Design the sleeve that catches the clippings on a nail clipper and, with the lever swung aside, hangs it on a 3 mm wire hook. It pulls off backward for emptying, with 5 to 12 N. Datum: x from the cutting edge's corners toward the tail, z from the lower jaw's underside.

The lower jaw is flat, 1.6 mm thick, 12.5 mm wide at x = 0 and 11 mm at its end, x = 76.5, with a 3 mm hole at x = 72. The upper jaw, equally wide and thick, lies on it behind x = 58 and rises forward at 5.3 degrees; at x = 0 it moves 0.7 mm up and 1.7 mm down. A pin head, 6 mm across and 1.1 mm thick, sits under x = 6.6.

The folded lever's tip, 8.6 mm wide, needs a rest at z = 4.05 just behind the jaws. In use its 11.6 mm wide knee dips toward the upper jaw near x = 20.

Overall limits: 95 mm long, 17 mm wide. Clippings must show through. Wet hands; 500,000 a year.

Natural polypropylene lets the clippings show, ignores water and bends without cracking, so the latch can be part of the moulding.

The latch is a 1 mm thick tongue cut out of the floor, 8.4 mm wide, with a 1.1 mm bump that enters the tail hole 8 mm from the tongue's root. At 5.3 N/mm, 1 mm of give and a 45-degree flank, it lets go at about 8 N. The bump sits 0.4 mm behind the hole's centre, so it presses on the rear edge and draws the sleeve home.

The walls stand 0.2 mm off the jaws and follow their taper, which gives the mould's long side core its draft. The floor starts at x = 10, 0.4 mm behind the pin head; ahead of it only two cheeks run on, closing the sides of the mouth.

Lips over the upper jaw hold the sleeve down near the jaw's root. In front they give way to a funnel that centres the knee. The rear wall carries the lever's rest, and behind it a loop leaves 3.9 mm for the hook.

The part in FreeCAD (millimetres):

```python
"""Catcher. Here z runs from the underside of its floor, 1.1 mm below the lower jaw's underside."""

import FreeCAD as App
import Part
from FreeCAD import Vector
from math import atan, atan2, cos, degrees, radians, sqrt, tan

JAW_L, JAW_W = 76.5, 12.5
JAW_T = 1.6  # thinner jaws bow too far under the cut
KINK_X, SPREAD = 58, 5.3  # where the V closes, and its angle
TAIL_W = 11
TAIL_HOLE_X = 72
CATCHER_L, CATCHER_W, SHOULDER_R = 86.4, 15.2, 1.2
FLOOR_T, FLOOR_X = 1, 10
CHEEK_X, CHEEK_Z0, CHEEK_Z1, CHEEK_CORNER, CHEEK_R = 0.3, 0.6, 8.5, 1.2, 0.3
RAIL_H, RAIL_ANGLE, RAMP_ANGLE = 12.3, 4.5, 40  # the rails' top line falls from x = 0
ROLL_X, ROLL_R, CREASE_R = 75, 12, 2  # and rolls down into the loop
LOOP_R, LOOP_H, EYE_R, EYE_X, EYE_CORNER = 6.9, 4, 4.1, 79.7, 0.3
PAD_D, PAD_H = 1.6, 0.05
DRAFT, END_DRAFT = 1, 2
PLAY, FLOOR_PLAY, POCKET_R = 0.2, 0.1, 0.2
GRIP_X, TAIL_PLAY, MOUTH_PLAY = 52, 0.25, 0.8  # the lips hold the upper jaw down near its root, where it hardly moves
LIPS = (36, 5.5), (EYE_X, 4.7)  # x and y of their edges, just clear of the folded lever
FUNNEL_X, FUNNEL_Z, FUNNEL_ANGLE = 30, 9, 12
LEAD_ANGLE, REST_L, REST_W, REST_Z = 50, 3, 3, 5.15
TONGUE_L, TONGUE_W, SLIT = 8, 8.4, 1
BUMP_D, BUMP_H, BUMP_ANGLE, BUMP_SHIFT = 3.2, 1.1, 45, 0.4
FRONT = -3  # the pocket starts ahead of the edges
JAW_Z = FLOOR_T + FLOOR_PLAY
WELD_Z = JAW_Z + JAW_T
PARTING = LOOP_H / 2
X, Y, Z = Vector(1, 0, 0), Vector(0, 1, 0), Vector(0, 0, 1)
REAR_WALL = App.Placement(Vector(JAW_L, 0, JAW_Z), App.Rotation(Y, 90 + END_DRAFT))  # the tail's stop
TONGUE_X = TAIL_HOLE_X - TONGUE_L


def slope(angle):
    return tan(radians(angle))


def jaw_top(x):
    return WELD_Z + JAW_T / cos(radians(SPREAD)) + (KINK_X - x) * slope(SPREAD)


def jaw_half(x):
    return (JAW_W + (TAIL_W - JAW_W) * x / JAW_L) / 2


def wall(x):
    return x, jaw_half(x) + PLAY


def both_sides(*half):
    return [*[(x, -y) for x, y in half], *reversed(half)]


def closed(corners):
    return Part.makePolygon([*corners, corners[0]])


def side_view(*points):
    """A profile in x and z, drawn out across the whole width."""
    profile = closed([Vector(x, CATCHER_W, z) for x, z in points])
    return Part.Face(profile).extrude(Vector(0, -2 * CATCHER_W, 0))


def upright(points, z, height):
    """A plan in x and y, drawn up from z."""
    return Part.Face(closed([Vector(x, y, z) for x, y in points])).extrude(Vector(0, 0, height))


def drafted(points, z, height, angle):
    """A counterclockwise plan, drawn up from z with its sides leaning inwards."""
    base = [Vector(x, y, z) for x, y in points]
    inset = height * slope(angle)
    top = []
    for before, corner, after in zip(base[-1:] + base[:-1], base, base[1:] + base[:1]):
        u = (corner - before).normalize()
        v = (after - corner).normalize()
        top.append(corner + (v - u) * (inset / u.cross(v).z) + Vector(0, 0, height))
    return Part.makeLoft([closed(base), closed(top)], True, True)


def beyond(plane):
    """A block on the far side of a plane."""
    size = 2 * CATCHER_L
    block = Part.makeBox(size, size, size, Vector(-size / 2, -size / 2, 0))
    block.Placement = plane
    return block


def corner_edge(shape, x, z):
    """The edge across the width at a corner of a side view."""
    return min(shape.Edges, key=lambda e: e.CenterOfMass.distanceToPoint(Vector(x, 0, z)))


def outline_edges(shape, keep):
    """The edges that don't run straight across the width, picked by their centres."""
    return [
        e for e in shape.Edges
        if max(e.BoundBox.XLength, e.BoundBox.ZLength) > 0.01 and keep(e.CenterOfMass)
    ]


def pocket():
    """The catcher's inside: the jaws run between its floor and the lips of two rails."""
    end = JAW_L + 1
    plan = upright(both_sides(wall(FRONT), wall(end)), -RAIL_H, 2 * RAIL_H)
    room = side_view(
        (FRONT, -FLOOR_T), (FLOOR_X, 0), (FLOOR_X, FLOOR_T), (end, FLOOR_T), (end, WELD_Z + JAW_T + TAIL_PLAY),
        (GRIP_X, jaw_top(GRIP_X) + PLAY), (FRONT, jaw_top(FRONT) + MOUTH_PLAY)
    ).common(plan)
    room = room.makeFillet(POCKET_R, outline_edges(room, lambda c: FLOOR_X + 1 < c.x < JAW_L))
    return room.cut(beyond(REAR_WALL))


def opening():
    """The room between the rails, into which the lever dips."""
    plan = both_sides(wall(FRONT), wall(FUNNEL_X), *LIPS)
    room = upright(plan, WELD_Z, RAIL_H)
    # a funnel takes the place of the lips in front, and centres the knee as it comes down
    funnel = drafted(plan, FUNNEL_Z, RAIL_H, -FUNNEL_ANGLE)
    # As the catcher goes home, this slope lifts the folded lever's tip onto its rest
    lead = App.Placement(Vector(JAW_L + PLAY, 0, WELD_Z), App.Rotation(Y, 180 - LEAD_ANGLE))
    return room.fuse(funnel).cut(beyond(lead))


loop_x = CATCHER_L - LOOP_R
roll, crease = (ROLL_X, RAIL_H - ROLL_X * slope(RAIL_ANGLE)), (EYE_X, LOOP_H)
ramp = (FLOOR_X + RAIL_H / slope(RAMP_ANGLE), CHEEK_Z1 + RAIL_H)

# body and loop
side = side_view((FRONT, 0), (CATCHER_L, 0), (CATCHER_L, LOOP_H), crease, roll, (0, RAIL_H))
side = side.makeFillet(ROLL_R, [corner_edge(side, *roll)])
side = side.makeFillet(CREASE_R, [corner_edge(side, *crease)])
lean = atan((CATCHER_W / 2 - LOOP_R) / loop_x)  # of the body's sides, which run smoothly into the loop


def body_outline(z):
    inset = abs(z - PARTING) * slope(DRAFT)
    loop = Part.makeCircle(
        LOOP_R / cos(lean) - inset, Vector(loop_x - LOOP_R * tan(lean), 0, z), Z,
        degrees(lean) - 90, 90 - degrees(lean)
    )
    start, end = loop.valueAt(loop.FirstParameter), loop.valueAt(loop.LastParameter)
    half = CATCHER_W / 2 - inset / cos(lean)
    sides = Part.makePolygon([end, Vector(0, half, z), Vector(0, -half, z), start])
    return Part.Wire(sides.Edges + [loop])


part = Part.makeLoft([body_outline(z) for z in (PARTING - RAIL_H, PARTING, PARTING + RAIL_H)], True, True)
part = part.common(side)
# the outlines of the top and the underside
part = part.makeFillet(
    SHOULDER_R, outline_edges(part, lambda c: c.x > FLOOR_X and not 0.5 < c.z < LOOP_H - 0.5)
)

# D-shaped eye
corner_x = EYE_X + EYE_CORNER
corner_y = sqrt((EYE_R - EYE_CORNER) ** 2 - (corner_x - loop_x) ** 2)
corner_angle = degrees(atan2(corner_y, corner_x - loop_x))


def eye_outline(z):
    growth = abs(z - PARTING) * slope(DRAFT)
    r = EYE_CORNER + growth
    return Part.Wire([
        Part.makeCircle(EYE_R + growth, Vector(loop_x, 0, z), Z, -corner_angle, corner_angle),
        Part.makeCircle(r, Vector(corner_x, corner_y, z), Z, corner_angle, 180),
        Part.LineSegment(Vector(corner_x - r, corner_y, z), Vector(corner_x - r, -corner_y, z)).toShape(),
        Part.makeCircle(r, Vector(corner_x, -corner_y, z), Z, 180, 360 - corner_angle),
    ])


eye = Part.makeLoft([eye_outline(z) for z in (PARTING - LOOP_H, PARTING, PARTING + LOOP_H)], True, True)
rims = [
    App.BoundBox(EYE_X - 0.2, -EYE_R - 0.2, z - 0.2, loop_x + EYE_R + 0.2, EYE_R + 0.2, z + 0.2)
    for z in (0, LOOP_H)
]
part = part.cut(eye)
part = part.makeFillet(SHOULDER_R, [e for e in part.Edges if any(rim.isInside(e.BoundBox) for rim in rims)])

# ejector pad
part = part.fuse(
    Part.makeCylinder(PAD_D / 2, LOOP_H / 2 + PAD_H, Vector(loop_x + (LOOP_R + EYE_R) / 2, 0, PARTING))
)


# cheeks, and the ramps up to the rails
def cheek_corners(shape):
    return [e for e in shape.Edges if e.CenterOfMass.x < FLOOR_X - 1 and abs(e.CenterOfMass.y) < 1]


cheek = side_view(
    (CHEEK_X, CHEEK_Z0), (FLOOR_X, CHEEK_Z0), (FLOOR_X, -FLOOR_T), (2 * CATCHER_L, -FLOOR_T), ramp,
    (FLOOR_X, CHEEK_Z1), (CHEEK_X + CHEEK_Z1 * slope(END_DRAFT), CHEEK_Z1 + FLOOR_X * slope(RAIL_ANGLE))
)
cheek = cheek.makeChamfer(CHEEK_CORNER, cheek_corners(cheek))
cheek = cheek.makeFillet(CHEEK_CORNER, cheek_corners(cheek))
part = part.common(cheek)
part = part.makeFillet(CHEEK_R, outline_edges(part, lambda c: c.x < FLOOR_X - 1))

# rest for the folded lever
part = part.fuse(
    drafted(both_sides((JAW_L, REST_W / 2), (JAW_L + REST_L, REST_W / 2)), WELD_Z, REST_Z - WELD_Z, END_DRAFT)
)
part = part.cut(pocket()).cut(opening())

# sprung tongue in the floor
slit_end = JAW_L - SLIT
part = part.cut(
    drafted(
        both_sides((TONGUE_X, TONGUE_W / 2 + SLIT), (slit_end, TONGUE_W / 2 + SLIT))
        + [(TONGUE_X, TONGUE_W / 2), (slit_end - SLIT, TONGUE_W / 2),
           (slit_end - SLIT, -TONGUE_W / 2), (TONGUE_X, -TONGUE_W / 2)],
        0, FLOOR_T, END_DRAFT
    )
)

# Its bump, drawn unsprung, presses on the rear edge of the tail hole: this draws the catcher home and holds it with about 8 N
part = part.fuse(
    Part.makeCone(
        BUMP_D / 2, BUMP_D / 2 - BUMP_H * slope(BUMP_ANGLE), BUMP_H,
        Vector(TAIL_HOLE_X + BUMP_SHIFT, 0, FLOOR_T)
    )
)

result = part.removeSplitter()
Part.show(result)
```
